A ten-pole ring magnet, 37 mm bore and 28.5 mm long, has to be carried on a motor shaft and have its flux returned behind it. The shaft's seat is 14.03 mm and knurled. Measured from the shaft's collar, the seat runs 26 mm back to a bearing, and the stator's stack lies from 0 to 24 mm. The magnet must end level with the stack at 24 mm and stand 4.5 mm past the collar's face at the other end, where position sensors read it. Peak torque is 1.63 N m at up to 2,850 r/min. Any runout eats into a 0.5 mm air gap. We need 3,000 a year.

The magnet needs magnetic steel behind it, so the core is solid from the 14 mm bore to 36.9 mm. Free-cutting 11SMnPb30 does this at low cost and turns quickly. Bore and magnet seat are cut in one chucking, because an offset between them would show up in the air gap.

The seat is 0.1 mm smaller than the magnet's bore, which leaves 0.05 mm of adhesive all round. At peak torque the bond sees about 88 N over 2,700 mm², or 0.03 MPa.

A lip 41 mm across and 1 mm thick stands at 24 mm. The magnet is pushed on until it meets the lip, which sets its overhang toward the sensors without a gauge. With the lip the core is 25 mm long and stays 1 mm short of the bearing.

CAD program (build123d, mm):

```python
"""Rotor core."""

import math
from build123d import *

GLUE_GAP = 0.1
LAMINATION_T, LAMINATIONS = 0.5, 48
STACK = LAMINATION_T * LAMINATIONS
MAGNET_BORE = 37
CORE_LIP = 1
ROTOR_SEAT_D = 14


def corners(points, closed=True):
    """The points with their corners broken, as (u, v, radius of the arc that ends there: + anticlockwise, 0 for a line)."""
    path = []
    for k, (u, v, *broken) in enumerate(points):
        if not broken or not broken[0] or (not closed and k in (0, len(points) - 1)):
            path.append((u, v, 0))
            continue
        here = Vector(u, v)
        back, ahead = ((Vector(*points[i % len(points)][:2]) - here).normalized() for i in (k - 1, k + 1))
        radius = max(-broken[0], 0)
        reach = radius / math.tan(math.acos(back.dot(ahead)) / 2) if radius else broken[0]
        start, end = here + back * reach, here + ahead * reach
        path += [(start.X, start.Y, 0), (end.X, end.Y, math.copysign(radius, ahead.cross(back).Z))]
    return path


def outline(points, plane=Plane.XY):
    path = corners(points)
    with BuildSketch(plane) as sketch:
        with BuildLine():
            for a, b in zip(path[-1:] + path, path):
                if b[2]:
                    RadiusArc(a[:2], b[:2], -b[2])
                elif math.dist(a[:2], b[:2]) > 1e-6:
                    Line(a[:2], b[:2])
        make_face()
    return sketch.sketch


def turned(profile, mode=Mode.ADD):
    revolve(outline(profile, Plane.XZ), Axis.Z, mode=mode)


CORE_R = (MAGNET_BORE - GLUE_GAP) / 2
CORE_OUTSIDE = [(CORE_R - 0.5, 0), (CORE_R, 0.5), (CORE_R, STACK), (MAGNET_BORE / 2 + 2, STACK), (MAGNET_BORE / 2 + 2, STACK + CORE_LIP)]
CORE_BORE = [(ROTOR_SEAT_D / 2 + 0.4, 0), (ROTOR_SEAT_D / 2, 0.4), (ROTOR_SEAT_D / 2, STACK + CORE_LIP)]

with BuildPart() as core:
    turned(CORE_OUTSIDE + CORE_BORE[::-1])

result = core.part
```
